- Closes the rear of a servo motor's encoder and carries its signal receptacle. It comes off for service.
- Datum: centre of the joint face, z toward the closed end, y up, angles from x.
- Mates with a 72 mm spigot, 4.5 long, that carries an O-ring; tapped M3 holes on a 92 circle at 56, 146, 236 and 326°.
- Must clear three screw heads, 8 mm across, on a 96 circle at 11, 131 and 251°.
- Inside: a board 66 across up to z = 14.1, and wires looped above it up to z = 22.
- Receptacle: faces up, its axis at z = 13.5; flange 23.5 square, M3 holes 17.5 apart, body 13.5 across, pins reaching 7 below the flange.
- 6,000 a year; coolant splash, IP67, about 90 °C.

A sealed cup with a side connector suits pressure die-casting in A380, with little more than the sealing faces and the holes machined. The cup is 78 mm across and 25.5 long. Its roof is 2.5 mm thick, which puts the inside at z = 23 and leaves 1 mm above the highest wires. Inside, the wall leans 2° so that the core pulls out, and it still clears the 66 mm board all round.

The mouth is bored to 72 mm with a tapered lead-in, so the O-ring slides in without being cut. A flange 3.5 mm thick takes the four M3 screws.

The receptacle needs a flat seat on a round cup. A pad 24.5 mm wide is milled at 43 mm above the axis. That height gives 4.8 mm of blind M3 thread without breaking into the sealed room, while the 14 mm hole in the middle goes through for the wires.

An O-ring joint sticks after years of heat, so two shallow notches in the joint face let a screwdriver lever the cap off.

CAD program (CadQuery, mm):

```python
"""Encoder cap."""

from math import radians, sqrt, tan
import cadquery as cq

STOCK = 0.5
DRAFT = 1
CORE_DRAFT = 2
LEAD = 0.5  # lead-in chamfers
SOCKET_L = 4.7
SOCKET_LEAD = 1.3
PITCH = {2: 0.4, 2.5: 0.45, 3: 0.5, 4: 0.7, 5: 0.8, 6: 1, 8: 1.25}
CLEAR = {2: 2.4, 2.5: 2.9, 3: 3.4, 4: 4.5, 5: 5.5, 6: 6.6, 8: 9}
PAD_R = 2.5
SMALL_HOLES = 17.5
SMALL_HOLE = 14
SMALL_THREAD = 4.8
CAP_SHAFT = 11
ENCODER_D = 81
BLOCK_W = 53
BLOCK_H = 41.5
LUG_R = 4.5
CAP_PCD = 92
CAP_ANGLES = (56, 146, 236, 326)
CAP_D, CAP_L, CAP_FLANGE_T, CAP_WALL, CAP_PAD_W, CAP_PAD_H, ENCODER_PLUG_Z = 78, 25.5, 3.5, 2.5, 24.5, 43, 13.5
CAP_TAB, CAP_TAB_AT = 16, (25.5, 31)
PRY_W, PRY_H, PRY_FLOOR, PRY_ANGLES = 10, 1.5, 38, (195, 345)  # notches for levering the cap off
REGISTER_D = 72


def lean(depth, angle=CORE_DRAFT):
    return depth * tan(radians(angle))


def socket(d, face, way):
    """Contour of the mouth that takes a spigot, with a lead-in of 21 degrees for its O-ring."""
    return [(d / 2 + LEAD, face), (d / 2, face + way * SOCKET_LEAD), (d / 2, face + way * SOCKET_L)]


ENCODER_SOCKET = [*socket(REGISTER_D, 0, 1), (REGISTER_D / 2 - 1.5, SOCKET_L + 1.5)]


def revolved(points):
    """A section turned about Z."""
    return cq.Workplane("XZ").polyline(points).close().revolve()


def tap_drill_depth(size, depth):
    return depth + 2 * PITCH[size]


def rounded(length, width, radius, place):
    return cq.Sketch().push([place]).rect(length, width).reset().vertices().fillet(radius)


def encoder_outline():
    x, r = BLOCK_W / 2, ENCODER_D / 2
    y = sqrt(r**2 - x**2)
    return (
        cq.Workplane(origin=(0, 0, -STOCK))
        .moveTo(x, y)
        .lineTo(x, BLOCK_H - 2)
        .tangentArcPoint((-2, 2))
        .lineTo(2 - x, BLOCK_H)
        .tangentArcPoint((-2, -2))
        .lineTo(-x, y)
        .threePointArc((0, -r), (x, y))
        .close()
    )


def encoder_cap_casting():
    room, roof = REGISTER_D / 2 - 0.4, CAP_L - CAP_WALL
    flange = CAP_FLANGE_T + STOCK
    base = cq.Workplane(origin=(0, 0, -STOCK))
    shell = revolved([(0, 0), (CAP_D / 2, 0), (CAP_D / 2 - lean(CAP_L, DRAFT), CAP_L), (0, CAP_L)])
    lugs = (
        cq.Workplane(origin=(0, 0, -STOCK))
        .polarArray(CAP_PCD / 2 - 5, CAP_ANGLES[0], 360, len(CAP_ANGLES))
        .slot2D(10 + 2 * LUG_R, 2 * LUG_R)
        .extrude(flange, taper=3)
    )
    tab = base.placeSketch(rounded(CAP_TAB, CAP_TAB, PAD_R, CAP_TAB_AT)).extrude(flange, taper=3, combine=False)
    pad = base.placeSketch(rounded(CAP_PAD_W, 14, 1, (0, CAP_PAD_H - 6))).extrude(
        CAP_L + STOCK, taper=DRAFT, combine=False
    )
    core = revolved([(0, -STOCK), (room, -STOCK), (room - lean(roof), roof), (0, roof)])
    return (
        shell.edges(">Z")
        .fillet(2.5)
        .union(encoder_outline().extrude(flange, taper=3))
        .union(lugs)
        .union(tab)
        .union(pad)
        .cut(core.edges(">Z").fillet(1.5))
    )


# the rear face and the connectors' face are machined flat
machined = cq.Workplane(origin=(0, CAP_PAD_H - 50, 0)).box(100, 100, 50, centered=(True, True, False))

cap = (
    encoder_cap_casting()
    .intersect(machined)
    .cut(revolved([*ENCODER_SOCKET, (0, ENCODER_SOCKET[-1][1]), (0, -1), (ENCODER_SOCKET[0][0], -1)]))
)
cap = (
    cap.copyWorkplane(cq.Workplane(origin=(0, 0, PRY_H)))
    .polarArray(PRY_FLOOR + PRY_W / 2, PRY_ANGLES[0], PRY_ANGLES[1] - PRY_ANGLES[0], 2)
    .hole(PRY_W, PRY_H)
)
cap = (
    cap.copyWorkplane(cq.Workplane(origin=(0, 0, CAP_FLANGE_T)))
    .polarArray(CAP_PCD / 2, CAP_ANGLES[0], 360, len(CAP_ANGLES))
    .hole(CLEAR[3], CAP_FLANGE_T)
)
# blind tapped holes around the plug, with the tap drill's run-out
cap = (
    cap.copyWorkplane(cq.Workplane("ZX", origin=(0, CAP_PAD_H, ENCODER_PLUG_Z)))
    .pushPoints([(0, 0)])
    .hole(SMALL_HOLE, CAP_SHAFT)
    .rarray(SMALL_HOLES, SMALL_HOLES, 2, 2)
    .hole(3, SMALL_THREAD)
    .rarray(SMALL_HOLES, SMALL_HOLES, 2, 2)
    .hole(3 - PITCH[3], tap_drill_depth(3, SMALL_THREAD))
)

result = cap
```
